A robot vacuum sweeps edges with a spinning brush under each front corner, and this hub joins the bristles to the drive. Heights are from the floor. The drive ends in a 5 mm square that reaches from 14.8 down to 8.5, tapers by 0.6 degrees a side, and has a pilot hole for a 2.2 mm screw in its end. The gearbox's face is at 15. The machine's underside is at 10, with a round recess of 12.5 mm radius above it. Two opposed bristle tufts, 2.6 mm thick and 68 long, must reach a radius of 80 and sweep the floor; they are set 8 degrees downward from where they leave the hub. Torque peaks at 0.12 N m when a tuft snags. Nothing rigid may hang below 3 mm. Make 400,000 a year.

Tufts 68 mm long that reach 80 must start 12 mm from the axis, so each needs an arm. The arms are 4.6 mm thick, end at 24 mm and hold the tuft in a 12 mm deep hole for glue. They lie 6.3 mm above the floor, which clears the underside by 1.4 and the floor by 4. The holes are level, so the tufts are glued in with their bend downward: it brings them to the floor (6.3 − 1.3)/tan 8° = 36 mm past the arm's end, at a radius of 60.

A snag at the arm's end gives 0.12/0.024 = 5 N. Where the hole begins, the bending stress is 5 × 12/8.6 = 7 MPa, so nylon 6 has plenty in hand, and it is tough against knocks.

A sleeve about 10 mm across rises into the recess. Its square socket has the same taper as the shaft and fits over the full 6.3 mm. One screw from below holds a floor 2 mm thick. A skirt round the screw reaches down to 4 mm, so the head doesn't stand out below.

The mould parts through the arms' axis, with a slide for each tuft's hole.

The part in OpenSCAD (millimetres):

```openscad
// Side brush hub. On the floor under its axis, its arms along x.

$fn = 96;

THIN = 1.6;
DRAFT = 0.6;
SHALLOW = 9.6;
SIDES = [-1, 1];
SQUARE = 5;
SIDE_Z = 20;
SIDE_TOP = SIDE_Z + SHALLOW + THIN;
ARM_Z = 6.3;
ARM_R = [14, 24];

top = SIDE_TOP - 16.4;
eps = 0.01;

// The corner between the leaning rim and the flat top, as an arc of radius r.
function rim_corner(r, steps = 24) =
    let (
        lean = atan2(10.5 - 10.4, 8.5 - ARM_Z),
        x = 10.4 - r * (1 - sin(lean)) / cos(lean)
    )
    [for (i = [0:steps])
        let (a = lean + (90 - lean) * i / steps)
        [x + r * cos(a), 8.5 - r + r * sin(a)]];

module body() {
    rotate_extrude()
        polygon(concat(
            [[1.2, 6.5], [8.7, 6.5], [8.75, 4], [10.4, 4], [10.5, ARM_Z]],
            rim_corner(1.5),
            [[5, 8.5], [4.9, top], [1.2, top]]
        ));
}

// A square socket, true at the top; its sides lean in by the draft.
module socket(size, radius, grow) {
    r = radius + grow;
    c = size / 2 - radius;
    hull()
        for (x = [-c, c], y = [-c, c])
            translate([x, y, 8.5])
                cylinder(
                    h = top - 8.5 + eps,
                    r1 = r - (top - 8.5) * tan(DRAFT),
                    r2 = r + eps * tan(DRAFT)
                );
}

// Drawn out along x, from x0 on the given side.
module along_arm(side, x0) {
    translate([side * x0, 0, ARM_Z])
        rotate([0, side * 90, 0])
            children();
}

module arm_bore() {
    depth = ARM_R[1] - (ARM_R[0] - 2) + eps;
    cylinder(h = depth, r1 = 2.6 / 2, r2 = 2.6 / 2 + depth * tan(DRAFT));
}

difference() {
    union() {
        body();
        for (side = SIDES)
            along_arm(side, 9.2)
                cylinder(h = ARM_R[1] - 9.2, d = 4.6);
    }
    socket(SQUARE, 0.6, grow = 0.06);
    for (side = SIDES)
        along_arm(side, ARM_R[0] - 2)
            arm_bore();
}
```
